Slot sensors tell a wafer aligner where its slide is: one for home, one for the end of travel. Each needs a holder on the shelf, the same for both. Datum: the shelf's top and the sensor's back face.
- Sensor: 6 mm thick, 24 mm tall, 3 g. Two 3.2 mm holes, one above the other, 18 mm apart. Its middle is 12.5 mm above the shelf.
- The shelf has two M3 threads, 11 and 19 mm behind the sensor's back, in line with its holes.
- A flag on the slide runs through the sensor's slot and on past the holder. Its edge passes 4 mm to the right of the threads' line, 12.5 mm up.
- The sensor must keep its place when its cable is tugged.
- One technician fits it with hand tools, from above and from the front.
- Two go into each aligner, 600 a year.

The flag leaves only 4 mm beside the screws' line, so the holder is a narrow angle, 6 mm wide. It clears the flag's edge by 1 mm and is still wider than the 5.5 mm head of an M3 screw.

It is milled in one piece from 6061 aluminium, which doesn't give like a bent strip when the cable is tugged. The upright wall is 5 mm thick and 24.5 mm high, so it backs the sensor up to its top. Two M3 threads in it, 3.5 and 21.5 mm above the shelf, match the sensor's holes. An M3 x 10 screw passes the 6 mm sensor and finds 4 mm of thread.

The foot reaches 23 mm back and is 6.5 mm thick. An M3 x 12 screw goes through it and 5.5 mm into the shelf. Two such screws in line also keep the holder from turning.

The inner corner has a 2.5 mm radius for the cutter. It ends 0.75 mm short of the first screw's head, which therefore sits flat.

The part in FreeCAD (millimetres):

```python
"""Sensor foot."""

import FreeCAD as App
import Part
from FreeCAD import Vector

UP = Vector(0, 0, 1)
FRONT = Vector(0, -1, 0)
SIDES = (-1, 1)
PITCH = {2.5: 0.45, 3: 0.5, 4: 0.7, 5: 0.8, 6: 1}
CLEARANCE = {2.5: 2.9, 3: 3.4, 4: 4.5, 5: 5.5}
BASE_T = 10
SHORT_POST_H = 89
SHELF_Z, SHELF_T = BASE_T + SHORT_POST_H, 10
SHELF_TOP = SHELF_Z + SHELF_T
SLOT_SENSOR_W = 24
SLOT_SENSOR_PITCH = 18
HOME_Z = 121.5
FOOT_W, FOOT_L, FOOT_T, FOOT_WALL, FOOT_R, FOOT_SCREWS_Y = 6, 23, 6.5, 5, 2.5, (11, 19)


def drilled(points, face, d, depth):
    """Holes into the face that looks along face."""
    return [Part.makeCylinder(d / 2, depth, p, -face) for p in points]


def tapped(points, face, m, depth):
    """Blind threads, with the tap drill running on for two pitches."""
    return drilled(points, face, m - PITCH[m], depth + 2 * PITCH[m]) + drilled(points, face, m, depth)


z = HOME_Z - SHELF_TOP
foot = Part.makeBox(FOOT_W, FOOT_L, FOOT_T, Vector(-FOOT_W / 2, 0, 0))
wall = Part.makeBox(FOOT_W, FOOT_WALL, z + SLOT_SENSOR_W / 2, Vector(-FOOT_W / 2, 0, 0))
foot = foot.fuse(wall).removeSplitter()

corner = Vector(0, FOOT_WALL, FOOT_T)
foot = foot.makeFillet(FOOT_R, [e for e in foot.Edges if e.CenterOfMass.distanceToPoint(corner) < 0.01])

holes = tapped([Vector(0, 0, z + j * SLOT_SENSOR_PITCH / 2) for j in SIDES], FRONT, 3, FOOT_WALL)
holes += drilled([Vector(0, y, FOOT_T) for y in FOOT_SCREWS_Y], UP, CLEARANCE[3], FOOT_T)
for hole in holes:
    foot = foot.cut(hole)

result = foot.removeSplitter()
Part.show(result)
```
